The balancing cylinder of a robot arm swings on two overhung pins, one at each end, each standing in an iron casting. Distances count outward from the casting's face.

- Casting: bore 60 mm H7, 78 mm deep, with a 13.5 mm hole on through its floor. The pin must never work loose.
- Spherical bearing: inner ring 35 mm bore, 25 mm wide, its middle at 65 mm. The ring must be clamped endways by a 12 mm nut plate on its outer face.
- The cylinder's eye is 36 mm thick about the same middle, with a 50 mm opening toward the casting.
- Between pin and eye goes a thrust washer, 48 × 60 × 2 mm, with 0.5 mm of play.
- Load: 40 kN across the pin at the bearing, while the eye swings.
- Dusty, hosed surroundings.
- 2,000 a year, two to a robot.

The pin is a cantilever. At the casting's face 40 kN × 65 mm bends the 60 mm shank with about 123 MPa, and at the journal's root 40 kN × 12.5 mm bends 35 mm with about 121 MPa, so both places work equally hard. With a corner radius of only 0.6 mm at the journal and a load that comes and goes, I choose quenched and tempered 42CrMo4, turned from bar.

The shank is 0.09 mm over its bore and shrunk in to the floor. It keeps its full diameter through the casting's face, so there is no step where it bends most. It ends at 44.5 mm as a collar for the thrust washer; the eye starts at 47 mm, which leaves the 0.5 mm of play. A 47 mm neck carries the washer, then a cone leads to the bearing's shoulder at 52.5 mm.

The journal stops 0.3 mm short of the inner ring's face, so the nut plate clamps the ring and not the pin. A 13.5 mm bore lets one long M12 screw pull it from behind.

The model, in CadQuery:

```python
"""Pivot pin."""

import cadquery as cq

CLEAR = {3: 3.4, 4: 4.5, 5: 5.5, 6: 6.6, 8: 9, 10: 11, 12: 13.5, 16: 17.5, 24: 26}
EYE_THICK = 36
EYE_BEARING = (35, 55, 25, 20)  # GE35: bore, outside, widths of inner and outer ring
THRUST_WASHER, EYE_PLAY = (48, 60, 2), 0.5  # DIN 988; beside each eye it keeps the cylinder from rolling on its spherical bearings
PIN_SHANK = 60
PIN_IN = 78
PIN_SHRINK = 0.09
PIN_REACH = 65

PIN_COLLAR, PIN_NECK = PIN_REACH - EYE_THICK / 2 - EYE_PLAY - THRUST_WASHER[2], THRUST_WASHER[0] - 1
PIN_SHOULDER = PIN_REACH - EYE_BEARING[2] / 2
PIN_END = PIN_REACH + EYE_BEARING[2] / 2 - 0.3

pin = (
    cq.Workplane("XZ")
    .moveTo(CLEAR[12] / 2, -PIN_IN)
    .lineTo(PIN_SHANK / 2 - 1, -PIN_IN)
    .lineTo((PIN_SHANK + PIN_SHRINK) / 2, 3 - PIN_IN)
    .lineTo((PIN_SHANK + PIN_SHRINK) / 2, PIN_COLLAR - 0.5)
    .lineTo(PIN_SHANK / 2 - 0.5, PIN_COLLAR)
    .lineTo(PIN_NECK / 2 + 0.5, PIN_COLLAR)
    .tangentArcPoint((-0.5, 0.5))
    .lineTo(PIN_NECK / 2, PIN_COLLAR + 4)
    .lineTo(20, PIN_SHOULDER)
    .lineTo(EYE_BEARING[0] / 2 - 0.01 + 0.6, PIN_SHOULDER)
    .tangentArcPoint((-0.6, 0.6))
    .lineTo(EYE_BEARING[0] / 2 - 0.01, PIN_END - 1)
    .lineTo(EYE_BEARING[0] / 2 - 1, PIN_END)
    .lineTo(CLEAR[12] / 2, PIN_END)
    .close()
    .revolve(360, (0, 0, 0), (0, 1, 0))
)

result = pin
```
